This link joins a robot's forearm to its wrist and houses two motors. Datum: where roll axis X (forward) crosses pitch axis Y; mm.

- Roll reducer: ring 80 × 17, front face at x −228, eight M3 on 73. A 16 mm cable tube is held here and ends at x −218. Once the leads are threaded, a split bush, 15 long with a 20 mm collar, is pushed into that end through a window in the −Y side. The forearm ends at x −247.5.
- Pitch reducer hub: against y +41, eight M3 and two 3 mm dowels on 54. Its 27 × 4 input bearing ends at y +46.
- Opposite bearing: 52 × 7, y −41 to −48.
- Wrist: 78 wide, radius 43, nose radius 44; swings ±120°, enters from the front.
- 40 mm motors across x −168 and −111, 92 and 78 long; plates at y +39 and −39, M4 at ±28.5 along x.
- Belt covers: y ±50; M3 at (−139.5, ±33), (−63, ±33), (34.5, 0).
- Wiring lid: 62 square, x −126, z 45; M3 on 50 square.
- 3 mm zero-setting blades at both joints.
- Peak torque: roll 44, pitch 23 N m.
- 400 yearly.

The part is a hollow box that opens into two tines, with pockets on three sides. A sand casting in A356 with cores gives that in one piece, and 400 a year suits it. It is then milled from behind, from both sides and from above.

The wrist comes in from the front with its reducer already on it, so the tines have flat pads 82 mm apart and no pilot on the hub side. Two dowels locate the hub instead. The web behind that pad is 5 mm thick and also holds the input bearing. The opposite tine is bored right through for the 52 mm bearing.

Elsewhere the gap is 84 mm wide. Its edges are cut back to a sweep of 46.5 mm radius at both ends of travel, 2.5 mm clear of the wrist's nose.

Windows through both sides let the motors lie across the fork. A square opening on top reaches the wiring, with a shallow recess round it for a gasket. Slots 3 mm wide take the setting blades.

The part in build123d (millimetres):

```python
"""Wrist fork. The origin lies on the roll axis, 550 mm behind the pitch axis: the brief's x is this x less 550."""

import math
from collections import namedtuple
from functools import cache
from build123d import *

PX, NX, PY, NY, PZ, NZ = (1, 0, 0), (-1, 0, 0), (0, 1, 0), (0, -1, 0), (0, 0, 1), (0, 0, -1)
CUT = Mode.SUBTRACT


def polar(radius, angle, centre=(0, 0)):
    return (centre[0] + radius * math.cos(math.radians(angle)), centre[1] + radius * math.sin(math.radians(angle)))


def bolt_circle(d, count, centre=(0, 0)):
    return [polar(d / 2, (k + 0.5) * 360 / count, centre) for k in range(count)]


def four(u, v, centre=(0, 0)):
    return [(centre[0] + a * u, centre[1] + b * v) for a, b in ((1, 1), (-1, 1), (-1, -1), (1, -1))]


def box_of(u0, u1, v0, v1, r=0):
    """The corner circles (u, v, radius) of a rounded rectangle."""
    return [(u1 - r, v1 - r, r), (u0 + r, v1 - r, r), (u0 + r, v0 + r, r), (u1 - r, v0 + r, r)]


def on_x(spots, x):
    return [(x, y, z) for y, z in spots]


def on_y(spots, y):
    return [(x, y, z) for x, z in spots]


def on_z(spots, z):
    return [(x, y, z) for x, y in spots]


SHOULDER_AT = (48, 390)
UPPER_ARM, ELBOW_RISE, FOREARM, HAND = 600, 45, 550, 85
RANGE = {"waist": (-240, 240), "shoulder": (-110, 130), "elbow": (0, 162), "roll": (-200, 200), "pitch": (-120, 120), "flange": (-360, 360)}
DRAFT, STOCK, LEAD_IN = 1.2, 2, 0.5
SEAT_GRIP, DOWEL_GRIP = 0.02, 0.02  # of an N7 bearing seat, and of the undersize reamed hole that holds an m6 dowel
PITCH = {3: 0.5, 4: 0.7, 5: 0.8, 6: 1.0, 8: 1.25}
CLEARANCE = {3: 3.4, 4: 4.5, 5: 5.5, 6: 6.6, 8: 9}
RUN_OUT, DRILL_POINT = 3, 140  # pitches drilled below a thread; degrees
GASKET_SEATED = 2
Motor = namedtuple("Motor", "watts torque holds frame pilot circle screw flange shaft nose stator brake encoder cap socket grams")
MOTOR_750 = Motor(750, 2.39, 2.5, 80, 70, 90, 6, 10, 19, 23, 72, 26, 24, 56, 40, 2900)
MOTOR_750_SLIM = Motor(750, 2.39, 3.2, 60, 50, 70, 5, 6, 14, 30, 100, 38, 22, 42, 30, 2500)
MOTOR_400 = Motor(400, 1.27, 1.5, 60, 50, 70, 5, 6, 14, 30, 70, 28, 22, 42, 30, 1600)
MOTOR_100 = Motor(100, 0.32, 0.35, 40, 30, 46, 4, 6, 8, 18, 50, 23, 19, 30, 28, 600)
MOTOR_50 = Motor(50, 0.16, 0.35, 40, 30, 46, 4, 6, 8, 18, 36, 23, 19, 30, 28, 480)
Reducer = namedtuple("Reducer", "size ratio d ring hub proud ring_circle ring_count ring_screw hub_circle hub_count hub_screw thread pin shaft front bore grams")
REDUCER = {
    "waist": Reducer("32 hollow", 100, 142, 27, 112, 12, 132, 12, 5, 100, 12, 5, 10, 4, ((40, 27),), True, 32, (1400, 1050, 900)),
    "shoulder": Reducer("40 flat cup", 100, 126, 50, 100, 2, 116, 12, 5, 76, 12, 6, 15, 4, (), True, 32, (1750, 1450, 340)),
    "elbow": Reducer("25 cup", 80, 98, 17, 76, 17, 89, 12, 4, 50, 8, 5, 10, 4, ((18, 7), (14, 16)), False, 0, (450, 780, 160)),
    "roll": Reducer("17 hollow", 50, 80, 17, 62, 10, 73, 8, 3, 54, 8, 3, 9, 3, ((28, 15), (25, 18)), True, 19, (290, 240, 180)),
    "pitch": Reducer("17 flat", 50, 80, 11, 62, 5, 73, 8, 3, 54, 8, 3, 6.5, 3, ((24, 0),), True, 0, (210, 155, 120)),
    "flange": Reducer("14", 50, 70, 15, 54, 8, 63, 8, 3, 47, 8, 3, 6.5, 3, ((12, 30), (6, 12)), False, 0, (190, 190, 95)),
}
SHAFT_PLAY = 0.02
PITCH_HUB = 20
INPUT_BEARING = ("6704", PITCH_HUB, 27, 4)
Plate = namedtuple("Plate", "motor thick clock outline slots screw")
PLATE = {
    "Waist motor plate": Plate(MOTOR_750, 6, 0, [(34, 34, 6), (4, 45, 7), (-22, 45, 7), (-35, 34, 6), (-35, -34, 6), (-22, -45, 7), (4, -45, 7), (34, -34, 6)], [(3, 46), (-21, 46), (-21, -46), (3, -46)], 5),
    "Arm motor plate": Plate(MOTOR_400, 6, 37, [(0, 0, 44)], [polar(38, 37 + 90 * k) for k in range(4)], 4),
    "Roll motor plate": Plate(MOTOR_100, 4, 0, box_of(-21, 21, -32.5, 32.5, 4), [(-11.5, 27), (11.5, -27)], 4),
    "Wrist motor plate": Plate(MOTOR_100, 4, 0, [(28, 0, 8), (16, 16, 5), (-16, 16, 5), (-28, 0, 8), (-16, -16, 5), (16, -16, 5)], [(28.5, 0), (-28.5, 0)], 4),
}
FOOT_THICK = 13
DRUM = [(100, FOOT_THICK + 5), (106, 163), (106, 187)]  # radius and height
BUSH_WINDOW = box_of(337, 366, -17, 17, 5)
NOTCH = 3
TURRET = [(121, 183), (121, 202), (116, 208), (103, 229), (86, 256), (66, 262)]  # radius and height
NOSE = 139
SHOULDER_BELT, SHOULDER_BELT_ANGLE = 150, 237
MOTOR_SEAT = 73
PULLEY_LEVEL = 87
ELBOW_BELT, ELBOW_BELT_ANGLE = 222.5, 177
WELL_POST = 11
NECK_FRONT = 302.5
ROLL_SEAT = 322
ROLL_BELT, ROLL_MOTOR_SEAT, ROLL_PULLEY_LEVEL = 56, 54, 63.5
ROLL_LINER = (16, 14)
FORK_BACK, FORK_FACE, FORK_GAP, FORK_PAD, FORK_NOTCH, FORK_WALL = 303.5, 50, 42, 41, 491, 5
FORK_SIDE = [(FOREARM, 0, 42), (342, 22, 20), (312, 27, 8), (312, -27, 8), (342, -22, 20)]
FORK_COLLAR = [(53, 301), (53, 316), (50, 334), (44, 350)]  # radius and x
FORK_TONGUE = (366, 36, 47)  # end, width and height
FORK_COVER = [(FOREARM, 0, 41), (354, 17, 24), (354, -17, 24)]
FORK_POCKET, FORK_MOTOR_POCKET = [(FOREARM, 0, 32), (354, 17, 18), (354, -17, 18)], [(452, 0, 31), (374, 0, 33.5)]
FORK_COVER_SCREWS = [(410.5, 33), (410.5, -33), (487, 33), (487, -33), (584.5, 0)]
FORK_WEB, FORK_MOTOR_SEAT, FORK_PULLEY_LEVEL, FORK_WINDOW, FORK_BAY_END = 46, 39, 48.5, (44, 60), 480
PITCH_BELT, FLANGE_BELT = 168, 111
SWEEP, SWEEP_FROM = 46.5, 45
LID = 62
LID_AT = 424
LID_SEAT = 45
LID_OPENING = 42
LID_HOLES = 50
LID_RECESS = box_of(LID_AT - 25, LID_AT + 25, -25, 25, 10)
WRIST_FACE = 39
WRIST_END = 72
PITCH_BEARING = ("6808", 40, 52, 7)
FLANGE_STEP = 6


def frame(origin, z, x=None):
    return Location(Plane(origin=origin, z_dir=z, x_dir=x or (PY if abs(z[0]) > 0.9 else PX)))


def heading(angle):
    """A direction in the plane of the arm."""
    x, z = polar(1, angle)
    return (x, 0, z)


Stage = namedtuple("Stage", "link frame motor plate centres seat level driven driver")
STAGE = {
    "waist": Stage("base", frame((0, 0, 0), PZ, NX), MOTOR_750, "Waist motor plate", 65, 127, 134, "Waist pulley", "Waist motor pulley"),
    "shoulder": Stage("shoulder", frame(on_y([SHOULDER_AT], 0)[0], PY, heading(SHOULDER_BELT_ANGLE)), MOTOR_750_SLIM, "Arm motor plate", SHOULDER_BELT, MOTOR_SEAT, PULLEY_LEVEL, "Shoulder pulley", "Pulley 30"),
    "elbow": Stage("arm", frame((UPPER_ARM, 0, 0), PY, heading(ELBOW_BELT_ANGLE)), MOTOR_400, "Arm motor plate", ELBOW_BELT, MOTOR_SEAT, PULLEY_LEVEL, "Pulley 30", "Elbow motor pulley"),
    "roll": Stage("elbow", frame((0, 0, ELBOW_RISE), PX, NZ), MOTOR_100, "Roll motor plate", ROLL_BELT, ROLL_MOTOR_SEAT, ROLL_PULLEY_LEVEL, "Roll pulley", "Small pulley"),
    "pitch": Stage("fork", frame((FOREARM, 0, 0), PY, NX), MOTOR_100, "Wrist motor plate", PITCH_BELT, FORK_MOTOR_SEAT, FORK_PULLEY_LEVEL, "Pitch pulley", "Small pulley"),
    "flange": Stage("fork", frame((FOREARM, 0, 0), NY, NX), MOTOR_50, "Wrist motor plate", FLANGE_BELT, FORK_MOTOR_SEAT, FORK_PULLEY_LEVEL, "Small pulley", "Small pulley"),
}
NOTCHES = {
    "base": (PZ, 10, on_z([(110, 0), (105.5, 0)], DRUM[2][1] - 10)), "nose": (NZ, 3, on_z([(NOSE + 4, 0), (106, 0)], TURRET[0][1] + 3)),
    "neck": (PX, 6, on_x([(0, ELBOW_RISE - 55), (0, ELBOW_RISE - 49.5)], NECK_FRONT - 6)), "collar": (NX, 6, on_x([(0, -57), (0, -49.5)], FORK_BACK + 6)),
    "tine": (NY, 11, on_y([(FOREARM, -47), (FOREARM, -41.5)], 11 - FORK_FACE)), "wrist side": (NY, 9, on_y([(0, -44), (0, -37.5)], 9 - WRIST_FACE)),
    "wrist end": (PX, 2, on_x([(0, -48), (0, -32)], WRIST_END - 2)), "flange": (PZ, 1.5, on_z([(-38, 0), (-30, 0)], HAND - FLANGE_STEP - 1.5)),
}


def runs(circles, grow=0):
    """The straight runs of a line wrapped anticlockwise round circles (u, v, radius); a negative radius is a hollow."""
    out = []
    for (u0, v0, r0), (u1, v1, r1) in zip(circles, circles[1:] + circles[:1]):
        r0, r1 = (r + grow if r else 0 for r in (r0, r1))
        angle = math.degrees(math.atan2(v1 - v0, u1 - u0) - math.acos((r0 - r1) / math.hypot(u1 - u0, v1 - v0)))
        out.append((polar(r0, angle, (u0, v0)), polar(r1, angle, (u1, v1)), angle, (u1, v1, r1)))
    return out


def outline(circles, grow=0):
    """The face inside that line."""
    with BuildSketch() as sketch:
        if len(circles) == 1:
            with Locations(circles[0][:2]):
                Circle(circles[0][2] + grow)
        else:
            path = runs(circles, grow)
            with BuildLine():
                for (start, end, angle, (u, v, r)), (onward, _, turned_to, _) in zip(path, path[1:] + path[:1]):
                    Line(start, end)
                    if r:
                        sweep = (turned_to - angle) % 360 - (360 if r < 0 else 0)
                        ThreePointArc(end, polar(r, angle + sweep / 2, (u, v)), onward)
            make_face()
    return sketch.face()


def slab(circles, y0, y1, grow=0, taper=0, edge=0):
    """An outline in X and Z, drawn out from y0 to y1, its far edge rounded."""
    with BuildPart() as part:
        extrude(Plane.XZ * outline(circles, grow), abs(y1 - y0), taper=taper)
        if edge:
            fillet(part.faces().sort_by(Axis.Y)[0].edges(), edge)
        if y1 > y0:
            mirror(about=Plane.XZ, mode=Mode.REPLACE)
    return part.solid().translate((0, y0, 0))


def drafted(circles, half, edge=0):
    """An outline that holds at Y = +-half and swells by the draft toward the parting."""
    return [slab(circles, 0, side * half, half * math.tan(math.radians(DRAFT)), DRAFT, edge) for side in (1, -1)]


def upright(circles, z0, z1, grow=0):
    return Solid.extrude(Plane.XY.offset(z0) * outline(circles, grow), (0, 0, z1 - z0))


def lengthwise(circles, x0, x1, grow=0):
    return Solid.extrude(Plane.YZ.offset(x0) * outline(circles, grow), (x1 - x0, 0, 0))


def turned(profile, at=Location()):
    """A profile of (radius, height) revolved about the Z of a frame."""
    with BuildPart() as part:
        with BuildSketch(Plane.XZ):
            with BuildLine():
                Polyline(*profile, close=True)
            make_face()
        revolve(axis=Axis.Z)
    return part.solid().moved(at)


def filled(profile):
    return [(0, profile[0][1]), *profile, (0, profile[-1][1])]


def rod(at, way, d, length):
    return Solid.make_cylinder(d / 2, length, Plane(origin=at, z_dir=way))


def sink(points, way, profile):
    """Cuts a revolved profile in at each point; way points out of the metal."""
    tool = turned(filled(profile))
    add([tool.moved(frame(point, way)) for point in points], mode=CUT)


def drill(points, way, d, depth, above=1):
    sink(points, way, [(d / 2, above), (d / 2, -depth)])


def bore(point, way, d, depth, mouth=0, above=3):
    """A seat whose floor lies at the point, with a lead-in where it leaves the metal."""
    sink([point], way, [(d / 2 + LEAD_IN, depth + above), (d / 2 + LEAD_IN, depth), (d / 2, depth - LEAD_IN), (d / 2, -mouth)])


def tap(points, way, size, depth, through=False):
    core, floor = (size - PITCH[size]) / 2, depth + RUN_OUT * PITCH[size]
    point = [(core, -depth), (core, -floor), (0.01, -floor - core / math.tan(math.radians(DRILL_POINT / 2)))]
    sink(points, way, [(size / 2, 0.5), (size / 2, -depth)] + ([] if through else point))


def face_off(point, way):
    """Takes away all that stands beyond a plane."""
    add(rod(point, way, 1600, 400), mode=CUT)


def zero_notch(name):
    way, depth, (start, end) = NOTCHES[name]
    slot = [(0, 0, NOTCH / 2), (math.dist(start, end), 0, NOTCH / 2)]
    add(upright(slot, 0, depth + STOCK + 1).moved(frame(start, way, Vector(end) - Vector(start))), mode=CUT)


def ring_spots(axis, centre=(0, 0)):
    return bolt_circle(REDUCER[axis].ring_circle, REDUCER[axis].ring_count, centre)


def hub_spots(axis, centre=(0, 0)):
    return bolt_circle(REDUCER[axis].hub_circle, REDUCER[axis].hub_count, centre)


def pin_spots(axis, centre=(0, 0)):
    """One diamond dowel clocks a piloted hub; the pitch hub slides in sideways and takes a round one too."""
    return [polar(REDUCER[axis].hub_circle / 2, angle, centre) for angle in ((90, 270) if axis == "pitch" else (90,))]


def plate_points(axis, rise=0):
    """Where a motor plate's screws meet its link."""
    stage = STAGE[axis]
    return [tuple((stage.frame * Pos(stage.centres + x, y, stage.seat + rise)).position) for x, y in PLATE[stage.plate].slots]


def end_print(x, way, circles=box_of(-58, 58, -58, 104, 20)):
    """The core print that forms an end face."""
    return lengthwise(circles, x + way * STOCK, x + way * 20)


LID_SQUARE = box_of(LID_AT - LID / 2, LID_AT + LID / 2, -LID / 2, LID / 2, 4)
LID_SCREWS = four(LID_HOLES / 2, LID_HOLES / 2, (LID_AT, 0))


@cache
def fork_skin():
    axis, (collar, _) = frame((0, 0, 0), PX), FORK_COLLAR[0]
    with BuildPart() as skin:
        add(drafted(FORK_SIDE, FORK_FACE + STOCK, 3))
        add(turned(filled([(collar + 1, FORK_BACK), (collar + 17, 326), (collar + 17, FOREARM + 60)]), axis), mode=Mode.INTERSECT)
        add(turned(filled(FORK_COLLAR), axis))
        end, wide, high = FORK_TONGUE
        add(drafted([(end - 1, high - 2, 1), (FORK_COLLAR[2][1], high - 1, 1), (FORK_COLLAR[2][1], 35, 1), (end, 35, 1)], wide / 2))
        add(drafted(box_of(LID_AT - LID / 2, LID_AT + LID / 2, 30, LID_SEAT + 1.5, 1), LID / 2))
    return skin.part


@cache
def fork_room():
    inner, high = FORK_MOTOR_SEAT - FORK_WALL - 1, FORK_SIDE[0][2] - FORK_WALL + 1
    with BuildPart() as gap:
        add(upright(box_of(FORK_NOTCH, FOREARM + 80, -FORK_GAP, FORK_GAP, 12), -60, 60))
        add([rod((FOREARM, side * (FORK_PAD - 1), 0), (0, side, 0), 66, 5) for side in (1, -1)], mode=CUT)
        for angle in RANGE["pitch"]:
            add(turned(filled([(SWEEP - 5, SWEEP_FROM - 3), (SWEEP, SWEEP_FROM + 2), (SWEEP, 72), (SWEEP + 12, 92)]), frame((FOREARM, 0, 0), heading(angle * 1.02), PY)))
    with BuildPart() as room:
        add(lengthwise(box_of(-inner, inner, -high, high, 5), ROLL_SEAT + 10, FORK_BAY_END - 21))
        add(slab([(FORK_BAY_END - 14, 20, 5), (FORK_BAY_END - 30, 20, 5), (FORK_BAY_END - 30, -20, 5), (FORK_BAY_END - 14, -20, 5), (FORK_BAY_END, 0, 5)], -inner + 1, inner - 1))
        for side in (1, -1):
            with BuildPart(mode=Mode.PRIVATE) as pocket:
                add(slab(FORK_POCKET, side * (FORK_WEB + STOCK), side * (FORK_FACE + 18)))
                add(slab(FORK_MOTOR_POCKET, side * (FORK_MOTOR_SEAT + 1.5), side * (FORK_FACE + 1)))
                add([rod(p, (0, side, 0), WELL_POST, FORK_FACE + STOCK - FORK_MOTOR_SEAT) for p in on_y(FORK_COVER_SCREWS[:4], side * FORK_MOTOR_SEAT)], mode=CUT)
            add(pocket.part)
        for belt in (PITCH_BELT, FLANGE_BELT):
            (w, h), x = FORK_WINDOW, FOREARM - belt
            add(slab(box_of(x - w / 2, x + w / 2, -h / 2, h / 2, 3), -FORK_FACE, FORK_FACE))
        add(slab(BUSH_WINDOW, 0, -FORK_FACE))
        add([rod(p, PZ, 9, 4) for p in on_z(LID_SCREWS, high - 3)], mode=CUT)
        add(upright(box_of(LID_AT - LID_OPENING / 2, LID_AT + LID_OPENING / 2, -LID_OPENING / 2, LID_OPENING / 2, 6), 20, LID_SEAT + 16))
        add(rod((FORK_BACK - 5, 0, 0), PX, REDUCER["roll"].d - 2 * STOCK, ROLL_SEAT - STOCK - FORK_BACK + 5))
        add(end_print(FORK_BACK - 0.5, -1, [(0, 0, 58)]))
        add(gap.part)
    return room.part


def fork_plate_seat(axis):
    x = FOREARM - STAGE[axis].centres
    return [(x + 28, 0, 10.5), (x + 17, 16, 7), (x - 17, 16, 7), (x - 28, 0, 10.5), (x - 17, -16, 7), (x + 17, -16, 7)]


roll, pitch, centre = REDUCER["roll"], REDUCER["pitch"], (FOREARM, 0)
with BuildPart() as fork:
    add(fork_skin())
    add(fork_room(), mode=CUT)
    face_off((FORK_BACK, 0, 0), NX)
    bore((ROLL_SEAT, 0, 0), NX, roll.d, ROLL_SEAT - FORK_BACK)
    tap(on_x(ring_spots("roll"), ROLL_SEAT), NX, roll.ring_screw, 11, through=True)
    drill([(ROLL_SEAT, 0, 0)], NX, ROLL_LINER[0] + 0.1, 11)
    add(upright(box_of(FOREARM - 40, FOREARM + 50, -FORK_PAD, FORK_PAD), -50, 50), mode=CUT)
    for side, way, axis in ((1, PY, "pitch"), (-1, NY, "flange")):
        add(slab(FORK_COVER, side * FORK_FACE, side * (FORK_FACE + 10), 6), mode=CUT)
        tap(on_y(FORK_COVER_SCREWS, side * FORK_FACE), way, 3, 5)
        add(slab(fork_plate_seat(axis), side * FORK_MOTOR_SEAT, side * FORK_FACE), mode=CUT)
        tap(plate_points(axis), way, 4, 10)
    drill([(FOREARM, FORK_WEB, 0)], PY, 62, 0, above=5)
    bore((FOREARM, FORK_WEB - INPUT_BEARING[3], 0), PY, INPUT_BEARING[2] - SEAT_GRIP, INPUT_BEARING[3])
    drill([(FOREARM, FORK_WEB, 0)], PY, INPUT_BEARING[2] - 2, 6)
    drill(on_y(hub_spots("pitch", centre), FORK_WEB), PY, CLEARANCE[pitch.hub_screw], 6)
    drill(on_y(pin_spots("pitch", centre), FORK_WEB), PY, pitch.pin - DOWEL_GRIP, 6)
    bore((FOREARM, 1 - FORK_PAD, 0), NY, PITCH_BEARING[2] + SHAFT_PLAY, FORK_WEB + STOCK + 1 - FORK_PAD)
    add(upright(LID_SQUARE, LID_SEAT, LID_SEAT + 5, 6), mode=CUT)
    add(upright(LID_RECESS, LID_SEAT - GASKET_SEATED, LID_SEAT + 1), mode=CUT)
    tap(on_z(LID_SCREWS, LID_SEAT), PZ, 3, 5)
    zero_notch("collar")
    zero_notch("tine")

result = fork.part
```
